Design the seal under a removable connector plate on top of a robot's housing.

- The housing has a window of 104 × 238 mm with 10 mm corner radii. Round it runs a flat-bottomed rebate, 7 mm wide and 2 mm deep, whose outer corners have a radius of 17 mm.
- The plate is flat, 6 mm aluminium. Six M5 screws outside the rebate pull it down until it touches the housing, metal to metal. They are up to 132 mm apart.
- Dust and splashes must stay out: IP54.
- The plate comes off for service, and the seal must not fall into the housing when it does.
- 150 a year.

The screws are far apart and the plate must come down on metal, so the seal has to be soft. A solid rubber ring would bow the plate between its screws. I use closed-cell EPDM foam, self-adhesive on one side, so that it stays in the rebate when the plate is lifted.

It is 3 mm thick in a rebate 2 mm deep. The plate squeezes it by a third, and the metal contact stops it from being crushed further.

The ring is 6 mm wide, from 105 × 239 inside to 117 × 251 outside. That leaves 0.5 mm to the window's edge and to the rebate's wall, for laying it by hand. It is one piece, without a joint that could leak, cut from sheet on a steel-rule die, which is cheap enough for 150 a year.

The part in build123d (millimetres):

```python
"""Panel gasket. Seals the connector plate on the deck"""

from build123d import *

GASKET_T = 3
GASKET_IN = 0.5
GASKET_OUT = 6.5
PANEL_WINDOW = (104, 238, 10)


def panel_way(out=0):
    """The sizes of the deck's window for the connectors, grown by so much."""
    width, length, corner = PANEL_WINDOW
    return width + 2 * out, length + 2 * out, corner + out


with BuildPart() as gasket:
    with BuildSketch():
        RectangleRounded(*panel_way(GASKET_OUT))
        RectangleRounded(*panel_way(GASKET_IN), mode=Mode.SUBTRACT)
    extrude(amount=GASKET_T)

result = gasket.part
```
